A hollow column in a pipette stand has an open top that needs closing, centring on a 10 mm steel spindle, and a face for the turning head to rest on. Measured from a ledge inside the column, 35.4 mm in bore, the opening is 37.6 mm across, widens to 37.9 mm and ends 12 mm up. A still steel washer, 10.1 x 16 x 1 mm, has to lie 17 mm up and passes on 25 N from the head, and briefly 40 N. The head's skirt, 39.5 mm inside, turns round whatever stands above the column. The part lifts out by hand for washing. 10,000 a year.

The washer's height fixes this part at 17 mm tall, so it stands 5 mm out of the column, inside the head's skirt. A solid block would sink and warp. I mould it in ABS as an upturned cup: a 2.2 mm top, a 2.2 mm skirt, and a central boss joined to the skirt by six thin ribs that take the washer's load out to the ledge.

The skirt is 37.4 mm across at the bottom and widens upwards with the draft, like the opening, so about 0.1 mm of play remains all the way. It lifts out without sticking.

The bore is 10.2 mm at the top and widens downwards. It therefore guides the spindle right under the washer, and the wide lower end, with a 0.5 mm chamfer, finds the spindle easily on assembly.

The model, in FreeCAD:

```python
"""Column plug. Closes the column's wide end, from which its core is drawn, centres it on the spindle and bears the head"""

from math import radians, tan
import FreeCAD as App
import Part
from FreeCAD import Vector

WALL, RIB = 2.2, 0.9
RIB_DRAFT = 0.6
FIT, LEAD_IN = 0.1, 0.5  # least play between mouldings, and their entry chamfers
PLUG_R = 18.7
PLUG_H = 17
PLUG_RIBS = 6
SPINDLE_D = 10
GUIDE_R = SPINDLE_D / 2 + FIT


def lean(height, angle=RIB_DRAFT):
    """How far a drafted wall moves over its height."""
    return height * tan(radians(angle))


def pin(radius, height):
    """A round boss or core that widens upward by the draft."""
    return Part.makeCone(radius, radius + lean(height), height)


def rib(length, height):
    """A rib along +x that thickens upward by the draft."""
    foot, head = RIB / 2, RIB / 2 + lean(height)
    web = Part.makePolygon([
        Vector(0, -foot, 0),
        Vector(0, foot, 0),
        Vector(0, head, height),
        Vector(0, -head, height),
        Vector(0, -foot, 0),
    ])
    return Part.Face(web).extrude(Vector(length, 0, 0))


room_h = PLUG_H - WALL
room = Part.makeCone(PLUG_R - WALL, PLUG_R - WALL - lean(room_h), room_h)
room = room.cut(pin(SPINDLE_D / 2 + WALL, PLUG_H))
for i in range(PLUG_RIBS):
    room = room.cut(rib(PLUG_R, PLUG_H).rotated(Vector(0, 0, 0), Vector(0, 0, 1), i * 360 / PLUG_RIBS))

plug = pin(PLUG_R, PLUG_H).cut(room)
# the guide bore widens downward
plug = plug.cut(pin(GUIDE_R, PLUG_H).rotated(Vector(0, 0, PLUG_H / 2), Vector(1, 0, 0), 180))
guide_mouth = [
    e for e in plug.Edges
    if isinstance(e.Curve, Part.Circle)
    and e.BoundBox.ZMax < 0.01
    and e.Curve.Radius < (SPINDLE_D + WALL) / 2
]
plug = plug.makeChamfer(LEAD_IN, guide_mouth)

result = plug
Part.show(result)
```
